- Housing of a three-jaw air gripper: cylinder, jaw guide and mount. 600 a year, indoors. Datum: base centre, z up.
- Adapter: spigot 82 × 3; on Ø95, M6 bolts from above between the jaws, M6 from below under them, 6 mm dowel 30° from a bolt.
- Jaws at 120°: foot 28.93 × 12.93, underside z 55, upright 14 wide.
- Cam: arms 14 wide, radius 26, z 47.5 to 74 in motion; rod 20.
- Bush Ø23, z 36.65 to 46.65; O-ring 19.8 × 2.4 below.
- Piston 79.5: rim reaches z 41.5, seal sweeps z 17.4 to 34.6; Ø32 hollow must stop at z 31.5.
- Cap 81.9, z 6 to 12.5, on DIN 472 ring 82 × 2.5.
- Cover 51 × 2.5, top z 77; M4 screws on Ø40.
- M6 fittings; T-slot switches, 5.2 mouth, Ø79 magnet.
- 1.0 MPa; 500 N per jaw at z 132, worst 1,800 N.
- Limits: Ø125, 1.2 kg.

The mass limit rules out steel, so the body is aluminium 6061-T6, turned from bar and milled. Hard anodising turns the 80 mm bore and the jaw slots into running faces, with no liner or inserts.

The T-slots are 29 × 13 mm, which leaves the jaws 0.05 mm after coating. A 15 mm wide relief in each floor leaves two 7 mm lands. The bush sits in the dividing wall and a 30 mm boss under it; the boss's end at z 31.5 is also the piston's upper stop.

The air passages enter at z 14.5 and 41.5, outside the seal's sweep. The bore is 1 mm wider past the lower one, so the seal goes in without touching its edge.

Switch grooves start at radius 44 and leave 3 mm of wall beside the cap's bore: 1.0 × 41 / 3 = 14 MPa. Bolt pockets 17 mm deep sink the mounting screws' heads below the top face.

CAD program (FreeCAD, mm):

```python
"""Body."""

import math
import FreeCAD as App
import Part
from FreeCAD import Vector

JAWS = 3
FIRST_JAW = 90                      # degrees from +x
JAW_ANGLES = [FIRST_JAW + k * 360 / JAWS for k in range(JAWS)]
BOLT_ANGLES = [a + 180 / JAWS for a in JAW_ANGLES]      # midway between the jaws
FRONT = BOLT_ANGLES[1]
EDGE, SMALL_EDGE = 0.5, 0.3         # chamfers on edges and mouths
LEAD_ANGLE = 30                     # of the cones that lead a seal in
MOUTH = 1.1                         # countersink of a tapped or reamed hole, in diameters
DRILL_POINT = 140
COAT_ROOM = 0.03                    # holes that take a standard part are cut this much over
BODY_D, BODY_H = 106, 77
CONE_W, CONE_ANGLE = 6, 30
CONE_H = CONE_W * math.tan(math.radians(CONE_ANGLE))
SLOT_Z, SLOT_W, SLOT_H = 55, 29, 13         # floor, width and height of the jaws' T-slots
NECK_W, RELIEF = 15, 1.2                    # the slot's neck goes on below the floor, which leaves two lands
MOUNT_PCD, MOUNT_D, MOUNT_MOUTH = 95, 6.6, 8.4          # passes ISO 4762 M6 from above, on an ISO 7092 washer
POCKET_W, POCKET_Z = 14, 60
POCKET_FLARE = math.sqrt(BODY_D ** 2 - POCKET_W ** 2) / 2 - EDGE        # where the chamfers of a pocket's mouth begin
BASE_THREAD, BASE_THREAD_L = 6, 12          # under each jaw, for bolts from the adapter
DOWEL_D, DOWEL_L, DOWEL_ANGLE = 6, 6, FRONT - 30        # H9, for an ISO 2338 pin of the adapter
DOWEL_DRILL, DOWEL_DEPTH = DOWEL_D - 0.2, DOWEL_L + 1
PORTS = {"open": (FRONT + 16.5, 14.5), "close": (FRONT - 25, 41.5)}     # angle and height
PORT_THREAD = 6                             # M6 x 1, for fittings whose gasket seals on the spot face
PORT_THREAD_L = 6
SPOT_D, SPOT_DEPTH = 13, 1
PASSAGE_D = 2.5
SWITCH_ANGLES = [a + side * 20 for a in BOLT_ANGLES if a != FRONT for side in (-1, 1)]
SWITCH_R, SWITCH_W, SWITCH_H, SWITCH_MOUTH = 44, 6.5, 3.2, 5.2          # T-slot 8 of common cylinder switches (SMT-8, MZT8), which clamp under its lips
BORE_D, BORE_TOP = 80, 43
CAP_BORE_D, CAP_SEAT = 82, 12.75            # H9; its mouth centres the gripper on the adapter
RING_GROOVE_D, RING_GROOVE_W, RING_Z = 85.5, 2.65, 3.5  # groove of DIN 472, size 82; the rim below it is less than the standard's 5.3, and bears 10 MPa at proof pressure
CLEAR_TOP = PORTS["open"][1] + PASSAGE_D / 2 + EDGE     # the bore is wider up to here, so that the piston seal goes in clear of the passage
WALL_TOP = 47                               # of the dividing wall
WELL_D, ARM_POCKET_R = 30, 32               # room for the cam's hub and arms
ROD_HOLE = 20.3
GUIDE_D, GUIDE_Z, GUIDE_LAND = 30, 31.5, 1
ROD_GROOVE_D, SEAL_GROOVE_W = 23.9, 3.15    # for O-ring P20 (JIS B 2401)
ROD_SEAL_Z = GUIDE_Z + GUIDE_LAND + SEAL_GROOVE_W / 2
BUSH_D = 23
BUSH_Z = GUIDE_Z + 2 * GUIDE_LAND + SEAL_GROOVE_W
PLATE_D, PLATE_PLAY = 51, 0.5
PLATE_T = 2.5
PLATE_Z = BODY_H - PLATE_T
SCREW_PCD = 40
SCREW_D = 4
SCREW_THREAD_L = 7
THREADS = {4: (0.7, 3.3), 6: (1.0, 5.0), 8: (1.25, 6.8)}
Z_AXIS = Vector(0, 0, 1)


def polar(r, angle, z=0):
    return Vector(r * math.cos(math.radians(angle)), r * math.sin(math.radians(angle)), z)


def lead(step):
    """The length of a seal's lead-in cone that rises by step."""
    return step / math.tan(math.radians(LEAD_ANGLE))


def point_length(d):
    return d / 2 / math.tan(math.radians(DRILL_POINT / 2))


def drilled_depth(d, length):
    """How deep the tap drill's full diameter goes for a thread of that length."""
    return length + 2 * THREADS[d][0]


def port_placement(angle, z):
    """A port's spot face, looking outward."""
    return App.Placement(polar(BODY_D / 2 - SPOT_DEPTH, angle, z), App.Rotation(Z_AXIS, polar(1, angle)))


def revolved(points):
    """The solid of a closed profile, given as (radius, height), around the z axis."""
    outline = [Vector(x, 0, z) for x, z in points]
    return Part.Face(Part.makePolygon(outline + outline[:1])).revolve(Vector(), Z_AXIS, 360)


def turned(shape, angles):
    """Copies of a shape, turned about the z axis."""
    return [shape.rotated(Vector(), Z_AXIS, a) for a in angles]


def round_slot(x1, x2, width, z, height):
    """A slot along x with round ends, whose centres are at x1 and x2."""
    h = width / 2
    a, b, c, d = Vector(x1, -h, z), Vector(x2, -h, z), Vector(x2, h, z), Vector(x1, h, z)
    outline = Part.Wire([
        Part.LineSegment(a, b).toShape(),
        Part.Arc(b, Vector(x2 + h, 0, z), c).toShape(),
        Part.LineSegment(c, d).toShape(),
        Part.Arc(d, Vector(x1 - h, 0, z), a).toShape(),
    ])
    return Part.Face(outline).extrude(Vector(0, 0, height))


def blind_hole(d, length, core, deep):
    """The room of a blind hole below z = 0: countersink, tapped or reamed length, the drilled rest and its point."""
    sink = d * (MOUTH - 1) / 2
    return revolved([(0, 0), (0, -deep - point_length(core)), (core / 2, -deep), (core / 2, -length), (d / 2, -length), (d / 2, -sink), (d / 2 + sink, 0)])


def tapped_hole(d, length):
    return blind_hole(d, length, THREADS[d][1], drilled_depth(d, length))


r, bore, cap_bore, rod = BODY_D / 2, BORE_D / 2, (CAP_BORE_D + COAT_ROOM) / 2, ROD_HOLE / 2
seat, guide = BUSH_D / 2, GUIDE_D / 2
recess, well, ring_top = (PLATE_D + PLATE_PLAY) / 2, WELL_D / 2, RING_Z + RING_GROOVE_W
ring_groove, rod_groove = RING_GROOVE_D / 2, ROD_GROOVE_D / 2
seal_bottom, seal_top = ROD_SEAL_Z - SEAL_GROOVE_W / 2, ROD_SEAL_Z + SEAL_GROOVE_W / 2
screw_hole, base_hole, port_hole = tapped_hole(SCREW_D, SCREW_THREAD_L), tapped_hole(BASE_THREAD, BASE_THREAD_L), tapped_hole(PORT_THREAD, PORT_THREAD_L)
dowel_hole = blind_hole(DOWEL_D + COAT_ROOM, DOWEL_L, DOWEL_DRILL, DOWEL_DEPTH)

# Round form: plate recess, cam well, bush seat, rod guide, cylinder, cap bore
body = revolved([
    (cap_bore + EDGE, 0), (r - EDGE, 0), (r, EDGE), (r, BODY_H - CONE_H), (r - CONE_W, BODY_H), (recess, BODY_H), (recess, PLATE_Z),
    (well + EDGE, PLATE_Z), (well, PLATE_Z - EDGE), (well, WALL_TOP), (seat + EDGE, WALL_TOP), (seat, WALL_TOP - lead(EDGE)), (seat, BUSH_Z),
    (rod, BUSH_Z), (rod, seal_top), (rod_groove, seal_top), (rod_groove, seal_bottom), (rod, seal_bottom),
    (rod, GUIDE_Z + SMALL_EDGE), (rod + SMALL_EDGE, GUIDE_Z), (guide, GUIDE_Z), (guide, BORE_TOP), (bore, BORE_TOP),
    (bore, CLEAR_TOP + lead(EDGE)), (bore + EDGE, CLEAR_TOP), (bore + EDGE, CAP_SEAT), (cap_bore, CAP_SEAT),
    (cap_bore, ring_top + lead(EDGE)), (cap_bore + EDGE, ring_top), (ring_groove, ring_top), (ring_groove, RING_Z), (cap_bore, RING_Z),
    (cap_bore, lead(EDGE)),
])

# T-slots for the jaws, and pockets under them for the cam's arms
for z, height, width in ((SLOT_Z, SLOT_H, SLOT_W), (SLOT_Z - RELIEF, BODY_H, NECK_W)):
    slot = Part.makeBox(BODY_D, width, height, Vector(0, -width / 2, z))
    body = body.cut(turned(slot, JAW_ANGLES))
arm_pocket = round_slot(NECK_W / 2, ARM_POCKET_R - NECK_W / 2, NECK_W, WALL_TOP, SLOT_Z - WALL_TOP)
body = body.cut(turned(arm_pocket, JAW_ANGLES))

# Bolt pockets, open to the outside, with chamfered edges
pocket_x = MOUNT_PCD / 2
pocket = round_slot(pocket_x, pocket_x + POCKET_W, POCKET_W, POCKET_Z, BODY_H - POCKET_Z)
body = body.cut(turned(pocket, BOLT_ANGLES))
mouth = round_slot(pocket_x, pocket_x + POCKET_W, POCKET_W + 2 * EDGE, BODY_H - EDGE, 2 * EDGE)
mouth = mouth.makeChamfer(EDGE, [e for e in mouth.Edges if e.CenterOfMass.z < BODY_H - EDGE + 0.01])
body = body.cut(turned(mouth, BOLT_ANGLES))
flare_x = POCKET_FLARE + POCKET_W / 2
flare = Part.Face(Part.makePolygon([
    Vector(flare_x + POCKET_W, 0, POCKET_Z), Vector(flare_x, POCKET_W, POCKET_Z),
    Vector(flare_x - POCKET_W, 0, POCKET_Z), Vector(flare_x, -POCKET_W, POCKET_Z),
    Vector(flare_x + POCKET_W, 0, POCKET_Z),
])).extrude(Vector(0, 0, BODY_H - POCKET_Z))
body = body.cut(turned(flare, BOLT_ANGLES))
sink = MOUNT_MOUTH / 2              # as deep as its radius, at 90 degrees
for a in BOLT_ANGLES:
    body = body.cut([
        Part.makeCylinder(MOUNT_D / 2, POCKET_Z, polar(MOUNT_PCD / 2, a)),
        Part.makeCone(0, MOUNT_MOUTH / 2, sink, polar(MOUNT_PCD / 2, a, POCKET_Z - sink)),
        screw_hole.translated(polar(SCREW_PCD / 2, a, PLATE_Z)),
    ])

# Base: threads and dowel hole for the adapter
base_hole = base_hole.rotated(Vector(), Vector(1, 0, 0), 180)
dowel_hole = dowel_hole.rotated(Vector(), Vector(1, 0, 0), 180)
body = body.cut([base_hole.translated(polar(MOUNT_PCD / 2, a)) for a in JAW_ANGLES])
body = body.cut(dowel_hole.translated(polar(MOUNT_PCD / 2, DOWEL_ANGLE)))

# Switch grooves, down the whole wall
groove = Part.makeBox(SWITCH_H, SWITCH_W, BODY_H, Vector(SWITCH_R, -SWITCH_W / 2, 0))
groove_mouth = Part.makeBox(r, SWITCH_MOUTH, BODY_H, Vector(SWITCH_R, -SWITCH_MOUTH / 2, 0))
body = body.cut(turned(groove.fuse(groove_mouth).removeSplitter(), SWITCH_ANGLES))

# Air ports: spot face, thread, passage into the cylinder
spot = Part.makeCylinder(SPOT_D / 2, 2 * SPOT_DEPTH)
passage = Part.makeCylinder(PASSAGE_D / 2, r - bore + 1, Vector(), Vector(0, 0, -1))
for port in PORTS.values():
    matrix = port_placement(*port).toMatrix()
    for tool in (spot, port_hole, passage):
        body = body.cut(tool.transformed(matrix))

result = body.removeSplitter()
Part.show(result)
```
